At the end of a robot's wrist, a tool flange holds a circuit board 54 mm across in a room 56 mm wide. This part closes that room and gives the last joint something to couple to. Its upper face is the datum. The joint's spigot, 69.96 mm across, enters 5.5 mm and seats there; ten M3 screws on a 61 mm circle, at 30° steps with none at 0° and 180°, reach 4.3 mm further, and a 3 mm pin at 180° must stand 2.5 mm above the spigot's seat. An M3 screw enters the spigot radially at 0°, 3 mm down. The flange has a 70 mm bore from 8 to 11 mm down with a floor at its end, and takes four M3 screws on a 62 mm circle at 45° and the same 3 mm pin. Joint and flange are 75 mm across outside. Wires pass through. Moments reach 35 N m. 1,500 a year.

As a separate ring, this part can overhang the board, which goes in first. Its bore is 52 mm: narrower than the board, but it leaves 3 mm of metal inside the coupling threads and ample room for wires.

It is turned from thick 6061-T6 tube. The top has the 70 mm recess, 5.5 deep; below lies a 5.5 mm floor, tapped right through, so the screws get their full 4.3 mm. The lower end is a 69.99 mm pilot for the flange's bore. Its outer shoulder stops 0.1 mm short, so the ring seats on its end, provided that its 3.1 mm step and the flange's 3 mm bore depth are each held within ±0.04 mm; at a general ±0.1 mm the shoulder could touch first.

Four counterbores sink the fixing screws' heads 0.2 mm under the recess floor, clear of the spigot. At 35 N m the hardest loaded of these screws takes about 560 N, easy for an M3. One 3 mm hole right through holds a long pin that lines up joint, ring and flange. A 3.4 mm side hole on a flat seat admits the radial screw.

The model, in build123d:

```python
"""Tool ring."""

from math import cos, pi, radians, sin
from build123d import *

def polar(r, angle):
    return r * cos(radians(angle)), r * sin(radians(angle))


def bolt_circle(pcd, count, start=0):
    return [polar(pcd / 2, start + k * 360 / count) for k in range(count)]


EDGE = 0.4
SNUG = 0.01
GROOVE_PLAY = 0.1
CLEAR = {2: 2.4, 3: 3.4, 4: 4.5, 6: 6.6, 8: 9, 10: 11}
SINK = {2: 4.2, 3: 6, 4: 8, 6: 11, 8: 14, 10: 17.5}
RIM_SLOPE = 20
PORT_ANGLES = (30, 60, 90, 120, 150, 210, 240, 270, 300, 330)
PIN_ANGLE = 180
DOWEL = 3
SPIGOT_H = 5.5
GREASE_IN = 3
GREASE_SPOT = 0.5
SPOT_D = 6.5
BOARD_POST = 12
BOARD_T = 1.6
COVER_POST = 18
COVER_T = 1.5
LID_POST = 6
POST_STUD = {BOARD_POST: (4, 9), COVER_POST: (3, 6), LID_POST: (3, 6)}
PIN_HEAD_H = 3
STAR_TO_PIN = 0.6
STAR_TO_POST = 4.5
SHIM_T = 0.5
PRESSURE_T = 0.8
LINING_T = 1
SEAL_PLATE_T = 4
WAVE_H = 2
SPACER_T = 1.5
BEARING_BOSS = 5.5
HEAD_H = 8
BRACKET_T = 6
DISC_LAP = 4
LINE_PITCH = 0.163  # of the optical head, and so of both sizes of disc
HUB_H = 9
HUB_SEAT = 4.5
HUB_WEB = 1
MAGNET_H = 5
MAGNET_LIP = 0.6
MAGNET_GAP = 0.8


class Module:
    """The sizes of one of the two joint modules."""

    def __init__(self, **sizes):
        self.__dict__.update(sizes)


LARGE = Module(
    name="Large", d=116, out=70.5, port=65.3, rim=37.2, top=68,  # barrel; from the centre to the output face, port face, rim and top of the lid
    wall=2.6, rib=2.4, rib_angles=(68, 83, 97, 112, 189, 248, 263, 277, 292), blend=(20, 1.5), lid_r=8, window=(24, 26),  # casting and lid
    m=4, flange_t=5.3, gap=4, neck=3.2, port_pcd=100, spigot=111, keyhole=9, coupling_len=18, washer_t=0.8,  # coupling and seam
    post_r=48, post_angles=(45, 135, 225, 315), board_d=106, disc_d=56, head_angle=180, brake_r=46, brake_angle=153,  # under the lid
    bush_d=10, bundle=3, clip_bore=2.8, mouth=2.5, way=12, power_sockets=("VH", 35.5, 45.2, 11.2), encoder_sockets=((20, 20), (11, 21)),  # wires and plugs
    gear=25, gear_d=110, gear_pcd=102, gear_screws=12, ring_len=24, race=92, spline_d=85, spline_pcd=77, teeth_d=63.5,  # gear unit
    seat=-31.2, floor=6, gear_screw_len=30, flange_screw_len=10, hub=66, hub_h=5, cord=1.5, tube=(18, 15),  # its seat and flange
    bearing=("6805", 25, 37, 7), shaft_bore=20, shaft_seat=28, seal=(45, 52, 4), collar=(44, 5), flat=11.5,  # input shaft
    encoder_hub=36, tube_bearing=("6703", 17, 23, 4), magnet_d=24,  # encoders
    cam_t=11, cam_m=3, cam_pcd=37, cam_screw_len=12, stator=85, stack=23, gap_d=63, coil=5.5,  # wave generator and motor
    deck=18, plate_t=3.5, clip=(23.9, 1.2), star_t=1.5, star_root=8, shim_d=35,  # bearing plate and brake
    preload=(0.4, 1.7, 3.8, 65), brake_wave=(0.45, WAVE_H, 5.3, 180),  # wave washers: sheet, fitted and free height, newtons
    preload_wall=3.4,  # radial width of the front bearing's wave spring
    push_at=(0, -2.6), spacer_d=28.5,  # the solenoid's rod, beside the brake pin's bore; the rear bearing's spacer
    motor_nm=2.4, brake_nm=2, rated=108, peak=150)  # N m: the motor without end, the brake's slip, the gear's limit for mean torque, the joint's peak
SMALL = Module(
    name="Small", d=75, out=48.65, port=46, rim=24, top=56,
    wall=2.2, rib=2, rib_angles=(90, 135, 270), blend=(13, 2.4), lid_r=9, window=(15, 22),
    m=3, flange_t=3.7, gap=2.8, neck=2.5, port_pcd=61, spigot=70, keyhole=7, coupling_len=14, washer_t=0.5,
    post_r=29, post_angles=(54, 180, 306), board_d=66, disc_d=33, head_angle=117, brake_r=28.2, brake_angle=221,
    bush_d=7, bundle=2.2, clip_bore=2.2, mouth=0.8, way=9, power_sockets=("XH", 20.2, 27.4, 9.8), encoder_sockets=((7, 19), (7, -19)),
    gear=14, gear_d=70, gear_pcd=64, gear_screws=8, ring_len=15.5, race=57, spline_d=50, spline_pcd=44, teeth_d=35.5,
    seat=-22, floor=5, gear_screw_len=20, flange_screw_len=8, hub=37, hub_h=4, cord=1, tube=(11, 8),
    bearing=("6802", 15, 24, 5), shaft_bore=12, shaft_seat=17, seal=(28, 35, 4), collar=(27, 4), flat=6.9,
    encoder_hub=24, tube_bearing=("6700", 10, 15, 4), magnet_d=14,
    cam_t=6.3, cam_m=2, cam_pcd=23, cam_screw_len=8, stator=50, stack=14, gap_d=35, coil=4,
    deck=7.5, plate_t=2.5, clip=(14.3, 1), star_t=1, star_root=5.5, shim_d=22,
    preload=(0.3, 1.3, 2.7, 35), brake_wave=(0.25, WAVE_H, 4, 50), preload_wall=1.8,
    push_at=(-1.6, 2.1), spacer_d=17.8,
    motor_nm=0.42, brake_nm=0.35, rated=11, peak=28)
for j in (LARGE, SMALL):  # heights along the axis, from the output up
    j.r = j.d / 2
    j.back = -j.out + j.flange_t
    j.end = j.back + j.gap
    j.neck_d, j.seam_d, j.gasket, j.rim_gasket = j.d - 3, j.d - 1.3, (j.r, j.r - 3), (j.r - 0.2, j.spigot / 2)
    j.shaft, j.bearing_d, j.bearing_w = j.bearing[1:]
    j.front_bearing = j.back + j.hub_h - j.bearing_w
    j.preload_z = j.front_bearing - j.preload[1]
    j.cam = j.back + j.hub_h + 0.8
    j.seal_top, j.seal_plate = j.seat + SEAL_PLATE_T, j.stator + 2
    j.cord_z = (j.back + 1.2 + 0.7 * j.cord, j.seat + SEAL_PLATE_T / 2)
    j.stack_z = j.seal_top + 1 + j.coil
    j.throat = j.stator - 3
    j.plate_top = j.deck + j.plate_t
    j.star_z, j.star_r = j.plate_top + PIN_HEAD_H + STAR_TO_PIN, j.post_r - STAR_TO_POST
    j.lining_z = (j.star_z - LINING_T, j.star_z + j.star_t)
    j.pressure_z = (j.lining_z[0] - PRESSURE_T, j.lining_z[1] + LINING_T)
    j.wave_z = j.pressure_z[1] + PRESSURE_T
    j.shim_z = j.wave_z + WAVE_H
    j.clip_z = (j.pressure_z[0] - j.clip[1], j.shim_z + SHIM_T)
    j.grooves = [(z, z + j.clip[1] + GROOVE_PLAY) for z in (j.clip_z[0], j.clip_z[1] - GROOVE_PLAY)]  # the rings bear on the outer flanks
    j.spacer_z = j.clip_z[0] - SPACER_T
    j.rear_bearing = j.spacer_z - j.bearing_w
    j.retainer, j.retainer_screws = (j.bearing_d + 2 * BEARING_BOSS, j.bearing_d - 2), bolt_circle(j.bearing_d + BEARING_BOSS, 3, 60)
    j.board_z = j.plate_top + BOARD_POST
    j.board_top = j.board_z + BOARD_T
    j.disc_z = j.board_top + BRACKET_T + HEAD_H / 2
    j.reader_z = j.board_top + BRACKET_T + HEAD_H
    j.shaft_end = j.disc_z - HUB_H + HUB_SEAT
    j.tube_seat, j.magnet_z = j.tube_bearing[1], j.shaft_end + HUB_WEB + j.tube_bearing[3] + MAGNET_GAP
    j.tube_z = (1 - j.out - SPIGOT_H, j.magnet_z + MAGNET_H - MAGNET_LIP)
    j.lines = 10 * round(pi * (j.disc_d - DISC_LAP) / LINE_PITCH / 10)
    j.cover_z = j.board_top + COVER_POST
    j.lid_seat = j.cover_z + COVER_T + LID_POST
    j.post_tap = POST_STUD[BOARD_POST][1] - j.plate_t + 1.1
    j.way_x = j.stator / 2 + 2.5
    j.port_thread = j.coupling_len - SPIGOT_H - j.flange_t - j.washer_t + 1.2
    j.flange_screws = bolt_circle(j.spline_pcd, j.gear_screws, 180 / j.gear_screws)
    j.flange_screw_seat, j.grease_r = j.back + 1.5 * j.m - j.flange_screw_len, j.hub / 2 - 4
    j.gear_start = 0 if j is LARGE else 180 / j.gear_screws
    j.hub_pcd = (j.shaft + j.encoder_hub) / 2
    j.port_face = Plane((j.port, 0, 0), x_dir=(0, 0, 1), z_dir=(1, 0, 0))
    j.rim_face = Plane(Pos(0, 0, j.rim) * Rot(0, -RIM_SLOPE, 0))
    j.brake_at = Rot(0, 0, j.brake_angle) * Pos(j.brake_r, 0, 0)
    j.solenoid_at = j.brake_at * Pos(j.push_at)
    j.head_at = Rot(0, 0, j.head_angle) * Pos(j.disc_d / 2 - DISC_LAP, 0, 0)
TOOL_RING_T = 8
TOOL_SEAM = 0.1
TOOL_SCREW_SINK = SPIGOT_H + 3.2
TOOL_SEAT = -11
TOOL_ROOM = 56
TOOL_SCREWS = bolt_circle(SMALL.port_pcd + 1, 4, 45)
DOWN = (Align.CENTER, Align.CENTER, Align.MAX)


def port_screws(j, turn=0):
    return [polar(j.port_pcd / 2, a + turn) for a in PORT_ANGLES]


def port_pin(j):
    return polar(j.port_pcd / 2, PIN_ANGLE)


def half_section(*corners):
    """Sketch to revolve about z, through corners (diameter, z) or (diameter, z, chamfer)."""
    spots, points = [Vector(c[0] / 2, c[1]) for c in corners], []
    for k, (corner, p) in enumerate(zip(corners, spots)):
        beside = (spots[k - 1], spots[(k + 1) % len(spots)])
        points += [p + (q - p).normalized() * corner[2] for q in beside] if len(corner) > 2 else [p]
    with BuildSketch(Plane.XZ) as sketch:
        with BuildLine():
            Polyline(*points, close=True)
        make_face()
    return sketch.sketch


def drill(points, d, top, depth, face=Plane.XY):
    """Holes in the piece being built, from height top over a face down into it."""
    with Locations(face.offset(top)), Locations(*points):
        Cylinder(d / 2, depth, align=DOWN, mode=Mode.SUBTRACT)


def grease_spot(j):
    """Under the head of the grease screw, from a coupling's face."""
    return Pos(j.r - GREASE_SPOT, 0, -GREASE_IN) * Rot(0, 90, 0)


def grease_hole(j, face, over=6):
    """The grease screw passes the wall of the recess on its way into the spigot."""
    spot = Plane(face.location * grease_spot(j))
    drill([(0, 0)], SPOT_D, over, over, spot)
    drill([(0, 0)], CLEAR[3], 0, 3, spot)


j, bore, shoulder = SMALL, TOOL_ROOM - 4, TOOL_SEAM - TOOL_RING_T
with BuildPart() as ring:
    revolve(half_section((bore, TOOL_SEAT, EDGE), (j.spigot - SNUG, TOOL_SEAT, EDGE), (j.spigot - SNUG, shoulder), (j.d, shoulder, 0.3), (j.d, 0, 0.3),
                         (j.spigot, 0, 0.3), (j.spigot, -SPIGOT_H), (bore, -SPIGOT_H, EDGE)), Axis.Z)
    drill(port_screws(j), j.m, 0, -TOOL_SEAT)
    drill([port_pin(j)], DOWEL, 0, -TOOL_SEAT)
    drill(TOOL_SCREWS, CLEAR[3], 0, -TOOL_SEAT)
    drill(TOOL_SCREWS, SINK[3], 0, TOOL_SCREW_SINK)
    grease_hole(j, Plane.XY)

result = ring.part
```
